A drone's battery is changed through a round opening in its nose, and this cap closes it by hand, without tools, against rain and vibration. The opening is a 100 mm bore in a flat floor 2.5 mm thick, inside a 123 mm round boss. Three notches in the bore's edge, 120 degrees apart, 11 mm wide and reaching 52.1 mm from the axis, let lugs through; after a 20 degree turn, clockwise as seen from in front, each lug meets a stop and has a 0.4 mm ridge behind it, on the floor's rear face. A closed-cell foam ring, 106 bore, 114 outside and 4 thick, seals on the floor's front face and presses back with 35 kPa at 25% squeeze. Yearly need: 50.

The foam ring does two jobs here: it seals, and it is the spring that keeps a bayonet shut.

The cap is sintered in PA12, because lugs, groove and domed face come in one piece without a tool. A spigot of 99.4 mm centres it in the 100 mm bore. Three lugs, 10 wide and 2 thick, reach 51.8 mm from the axis and lie behind the 2.5 mm floor. Each has a ramp on its leading side to climb the ridge.

The groove holds the foam at 2.7 mm, a third less than its free 4 mm. At 25% it would push with about 1,380 mm² × 0.035 = 48 N. Passing the ridges squeezes it to 2.3 mm, or 43%, where the air shut in its cells about doubles that, to some 100 N, which a hand can give. The rim stands 0.6 mm off the floor; without that gap the cap could not be pressed in far enough to pass the 0.4 mm ridges.

A raised bar across the middle of the face is the cap's grip. With a friction of 0.5, turning the cap against the foam takes about 100 N × 0.055 m × 0.5 = 2.8 N m. A palm that presses a smooth face with the same 100 N, some 40 mm from the axis, gives only 2 N m before it slips, and the bevelled rim offers wet fingers little hold. The bar is 80 long, 10 wide and 15 high, sintered in one with the cap; fingers pushing 30 mm from the axis on either side need about 47 N each.

The part in CadQuery (millimetres):

```python
"""Nose cap. A bayonet; its squeezed seal keeps the lugs behind their ridges."""

import cadquery as cq

WALL = 1.5
BOSS_D, CAP_FACE_D, CAP_H, CAP_BORE, BOSS_FLOOR = 123, 109, 7, 100, 2.5
CAP_SEAL, CAP_GROOVE = (106, 114, 4), 2.7  # closed-cell EPDM sponge, 35 kPa at 25%: bore, outside, free thickness
LUGS = (30, 150, 270)
LUG_W = 10
LUG_OUT = 1.8
LUG_T = 2
CAP_FLOAT = 0.6
GRIP_L, GRIP_W, GRIP_H = 80, 10, 15  # a bar to turn the cap by; its height is from the middle of the face

rim, spigot, (inner, outer) = BOSS_D / 2 - 0.5, CAP_BORE / 2 - 0.3, (CAP_SEAL[0] / 2 - 0.3, CAP_SEAL[1] / 2 + 0.3)
dome_r = ((CAP_FACE_D / 2) ** 2 + 1.5**2) / (2 * 1.5)  # level at the axis, 1.5 lower at the edge of the face
cap = (
    cq.Workplane("XZ")
    .polyline([(CAP_FACE_D / 2, CAP_H), (rim, 1.5), (rim, CAP_FLOAT), (outer, CAP_FLOAT), (outer, CAP_GROOVE), (inner, CAP_GROOVE), (inner, CAP_FLOAT), (spigot, CAP_FLOAT),
               (spigot, -BOSS_FLOOR - LUG_T), (spigot - 1.4, -BOSS_FLOOR - LUG_T), (spigot - 1.4, CAP_H - WALL), (0, CAP_H + 1.5 - WALL), (0, CAP_H + 1.5)])
    .threePointArc(
        (CAP_FACE_D / 4, CAP_H + 1.5 - dome_r + (dome_r**2 - (CAP_FACE_D / 4) ** 2) ** 0.5),
        (CAP_FACE_D / 2, CAP_H),
    )
    .close()
    .revolve(360, (0, 0), (0, 1))
)

grip = (
    cq.Workplane("XY", origin=(0, 0, CAP_H + 0.5))  # the grip starts within the domed wall
    .box(GRIP_L, GRIP_W, GRIP_H + 1, centered=(True, True, False))
)
cap = cap.union(grip)

half, low = LUG_W / 2, -BOSS_FLOOR - LUG_T
lug = (
    cq.Workplane("YZ")
    .workplane(offset=CAP_BORE / 2 + LUG_OUT)
    .polyline([(-half, low), (half, low), (half, -BOSS_FLOOR), (3 - half, -BOSS_FLOOR), (-half, low + 1)])
    .close()
    .extrude(-3)
)
for angle in LUGS:  # each with a ramp on the side that leads
    cap = cap.union(lug.rotate((0, 0, 0), (0, 0, 1), angle))

result = cap
```
